Design the end piece of a drone's right inner wing, where the rotor boom hangs and the outer wing plugs in. Datum: the spar's axis, x aft. The boom's centreline runs 20 mm inboard of the joint with the outer wing.

It meets:
- the spar, a 21.94 mm carbon tube, right through
- four upright M4 bolts into the boom at x -41, 0 (through the spar), 72 and 122; the wing sits at 1.1° to them
- the boom's 36 x 12 connector from below, x 39, which must float
- the outer wing's 6 mm pin at x 88, reaching 25 in; its 12 x 6 connector at x 48; and its hinge wire's end at x 114.5, standing 5 in

The wing's outside follows a cambered section, 13% thick on a 253 chord; its skins are 1.05 thick, and the part is glued between them. The boom pulls up with 130 N, and twists by 28 N m when one rotor runs alone. 150 a year.

Bolts come from above, a connector from below, and pin, wire and second connector from the side. One sintered PA12 block takes all of them without tools. It fills the wing's section over 37 mm of span, so the bolt heads have material all round.

The twist is the worst load: 28 N m over the 163 mm between the outer bolts is about 170 N. Tightened to 0.8 N m, an M4 bolt clamps with some 1,000 N. Nylon creeps under a small head, so each seat is 12.6 mm across for a 12 mm washer, which spreads that to 10 MPa. Three seats lie 11.2 mm above the wing's underside; the fourth lies over the spar.

The spar's hole is 22.14 for glue, and the pin's is 7.2 for a bonded brass bush. The boom's connector has 0.4 mm of float a side. Four windows from the inboard face save weight and stop 2 mm short of the joint.

The part in FreeCAD (millimetres):

```python
"""Right boom rib. The origin is the wing's datum, 4 aft of the spar's axis and 6.5 below it; y runs outboard from the aircraft's middle, and the joint with the outer wing is at y 425."""

import math
import FreeCAD as App
import Part
from FreeCAD import Vector

SEAM = 0.09  # half of the bond line between two half shells
BOND = 0.19  # bond line between a skin and what lies in it
ROOT_PLY = 6
PIN_BUSH = (6, 7, 16)  # pin, d, length
BUSH_BOND = 0.1
WING_PANEL = ((80, -114, 186), (1140, -3, 145), 0.13, 0.035, 0.8, 1.05)  # root, tip, thickness, camber, edge, wall
INCIDENCE = 1.1
PITCH = App.Placement(Vector(0, 0, 0), App.Rotation(Vector(0, 1, 0), INCIDENCE))
WING_SPLIT = 425
WING_END = WING_PANEL[1][0]
JOINT = 0.1  # half of the gap at a field joint
SPAR = (-4, 6.5)
SPAR_D = 21.94
PIN = (84, 7)
PLUG = (44, 9)
BOOM_PLUG = (36, 12)
SERVO_PLUG = (12, 6)
PLUG_DEPTH = 10
PLUG_FLANGE = 1
PLUG_RIM = 1.5
PLUG_FLOAT = 0.4
BOOM_RIB_START = 388
BOLT_WASHER = (4.3, 12, 1)  # under each M4 head on nylon: 10 MPa at 0.8 N m
SPAR_AT = PITCH.multVec(Vector(SPAR[0], 0, SPAR[1]))
AILERON = (WING_PANEL, (110.5, 637), (110.5, WING_END))  # panel, inner, outer
WIRE_GRIP = 5
WIRE_WAY = 4.5
BOOM_Y = 405
BOOM_BOLTS = (-45, 68, 118)  # from the wing's datum
BOLT_GRIP, LOCK_BOLT_SEAT = 11.2, 20
BOOM_PLUG_X = 35


def block(x0, x1, y0, y1, z0, z1):
    return Part.makeBox(x1 - x0, y1 - y0, z1 - z0, Vector(x0, y0, z0))


def post(d, z0, z1, x=0, y=0):
    """A cylinder along z."""
    return Part.makeCylinder(d / 2, z1 - z0, Vector(x, y, z0))


def spanwise(d, at, y0, y1):
    """A cylinder along y through the point (x, z) of a section."""
    return Part.makeCylinder(d / 2, y1 - y0, Vector(at[0], y0, at[1]), Vector(0, 1, 0))


def window(at, size, radius, y0, y1):
    """A rounded rectangle about (x, z), drawn out along y."""
    (x, z), (length, width) = at, size
    box = block(x - length / 2, x + length / 2, y0, y1, z - width / 2, z + width / 2)
    return box.makeFillet(radius, [e for e in box.Edges if e.BoundBox.YLength > (y1 - y0) / 2])


def naca(u):
    """Half thickness over thickness, and camber over its greatest value, at the share u of the chord."""
    return 5 * (0.2969 * u**0.5 - 0.126 * u - 0.3516 * u**2 + 0.2843 * u**3 - 0.1036 * u**4), (0.8 * u - u * u) / 0.16 if u < 0.4 else (0.2 + 0.8 * u - u * u) / 0.36


def edges_at(panel, y):
    """Leading and trailing edge at y."""
    root, tip = panel[:2]
    share = (y - root[0]) / (tip[0] - root[0])
    return [a + (b - a) * share for a, b in zip(root[1:], tip[1:])]


def foil_point(panel, lead, trail, t, side, depth=0):
    """(x, z) on the upper (side 1) or lower (side -1) face of a section; t runs from its nose to its tail."""
    thickness, camber, edge = panel[2:5]

    def at(t):
        half, rise = naca(t * t)
        return Vector(lead + (trail - lead) * t * t, (trail - lead) * (camber * rise + side * thickness * half) + side * (edge * t * t + SEAM), 0)

    way = (at(min(t + 1e-4, 1)) - at(max(t - 1e-4, 0))).normalize() if t else Vector(0, side, 0)
    point = at(t) + Vector(way.y, -way.x, 0) * (side * depth)
    return point.x, point.y


def skin_height(panel, x, y, side, depth=0):
    lead, trail = edges_at(panel, y)
    return foil_point(panel, lead, trail, math.sqrt((x - lead) / (trail - lead)), side, depth)[1]


def foil_ring(panel, lead, trail, depth=0, share=1.0):
    """(x, z) from the lower trailing edge round the nose to the upper one, over a share of the chord."""
    lower, upper = ([foil_point(panel, lead, trail, math.sqrt(share) * k / 16, side, depth) for k in range(17)] for side in (-1, 1))
    return lower[:0:-1] + [(upper[0][0], 0)] + upper[1:]


def foil(panel, y, depth=0, share=1.0):
    """The section at y as a closed wire."""
    points = [Vector(x, y, z) for x, z in foil_ring(panel, *edges_at(panel, y), depth, share)]
    curve = Part.BSplineCurve()
    curve.interpolate(Points=points, Parameters=[float(k) for k in range(len(points))])
    return Part.Wire([curve.toShape(), Part.makeLine(points[-1], points[0])])


def panel_body(panel, y0, y1, depth=0, share=1.0):
    return Part.makeLoft([foil(panel, y, depth, share) for y in (y0, y1)], True, True)


def panel_room(panel, y0, y1):
    """What the bonded skins leave free."""
    wall = panel[5]
    return panel_body(panel, y0, y1, wall + BOND, 0.95)


def hinge_point(panel, x, y):
    return Vector(x, y, sum(skin_height(panel, x, y, side) for side in (1, -1)) / 2)


def wire_at(surface, y):
    """(x, z) where the hinge wire passes the section at y."""
    panel, inner, outer = surface
    start = hinge_point(panel, *inner)
    along = hinge_point(panel, *outer) - start
    at = start + along * ((y - start.y) / along.y)
    return at.x, at.z


def boom_face(x):
    """Height of the wing's underside over the boom, measured from the datum along the upright bolts."""
    return skin_height(WING_PANEL, x, BOOM_Y, -1) - x * math.tan(math.radians(INCIDENCE))


BOOM_BOLT_SEATS = [(x, boom_face(x) + BOLT_GRIP) for x in BOOM_BOLTS] + [(SPAR_AT.x, LOCK_BOLT_SEAT)]
BOOM_JOINT = App.Placement(Vector(BOOM_PLUG_X, BOOM_Y, boom_face(BOOM_PLUG_X) + 1.7), App.Rotation(Vector(1, 0, 0), 90))  # the boom's connector, with y upward


def grown(size, by):
    return size[0] + 2 * by, size[1] + 2 * by


def socket_seat(at, size, y):
    """For a socket whose joint is at y: the way of its leads, its seat on a shoulder, and room for the plug's flange."""
    steps = ((-1.2, PLUG_DEPTH + 8), (0.1, PLUG_DEPTH), (PLUG_RIM + PLUG_FLOAT + 0.2, PLUG_FLANGE + 0.2))
    way, seat, mouth = (window(at, grown(size, by), 1.5, y - depth, y + JOINT) for by, depth in steps)
    return way.fuse(seat).fuse(mouth)


def pin_socket(bush, at, tip, y):
    """A bush's seat at the joint y, and room behind it up to the pin's tip."""
    pin, d, length = bush
    seat = spanwise(d + 2 * BUSH_BOND, at, y - JOINT - length, y)
    return seat.fuse(spanwise(pin + 0.5, at, tip - 0.5, y))


def lightening(panel, y, x0, x1, rim=4.5):
    """A window (centre, size, radius) that leaves a rim under both skins."""
    top = min(skin_height(panel, x, y, 1) for x in (x0 + 2, x1 - 2)) - rim
    bottom = max(skin_height(panel, x, y, -1) for x in (x0 + 2, x1 - 2)) + rim
    return ((x0 + x1) / 2, (top + bottom) / 2), (x1 - x0, top - bottom), min(4, (top - bottom) / 2 - 0.5)


def make_right_boom_rib():
    """The inner wing's end: it carries the boom and its plug, and takes the outer wing's pin and plug."""
    end, upright = WING_SPLIT - JOINT, PITCH.inverse()
    half, (length, width) = BOOM_PLUG[0] / 2 + 4, grown(BOOM_PLUG, PLUG_FLOAT)
    plug_room = [window((0, 0), grown((length, width), PLUG_RIM + 0.2), 1.5, -5, JOINT), window((0, 0), (length, width), 1.5, 0, PLUG_DEPTH),
                 block(-half, half, JOINT + ROOT_PLY, 22, -width / 2 - 0.5, BOOM_Y - BOOM_RIB_START + 1)]
    cuts = [spanwise(SPAR_D + 0.2, SPAR, BOOM_RIB_START, end), pin_socket(PIN_BUSH, PIN, BOOM_RIB_START, WING_SPLIT), socket_seat(PLUG, SERVO_PLUG, WING_SPLIT)]
    cuts.append(spanwise(WIRE_WAY, wire_at(AILERON, end), WING_SPLIT - WIRE_GRIP - 0.3, end))
    cuts += [window(*lightening(WING_PANEL, end, *span, 3), BOOM_RIB_START, end - 2) for span in ((-68, -54), (-36, -19), (92, 106), (127, 142))]
    cuts += [room.transformed((upright * BOOM_JOINT).toMatrix()) for room in plug_room]
    for x, seat in BOOM_BOLT_SEATS:
        cuts += [post(4.5, -20, seat, x, BOOM_Y).transformed(upright.toMatrix()), post(BOLT_WASHER[1] + 0.6, seat, 40, x, BOOM_Y).transformed(upright.toMatrix())]
    hardpoint = panel_room(WING_PANEL, BOOM_RIB_START, end)
    for tool in cuts:
        hardpoint = hardpoint.cut(tool)
    return hardpoint.removeSplitter()


result = make_right_boom_rib()
Part.show(result)
```
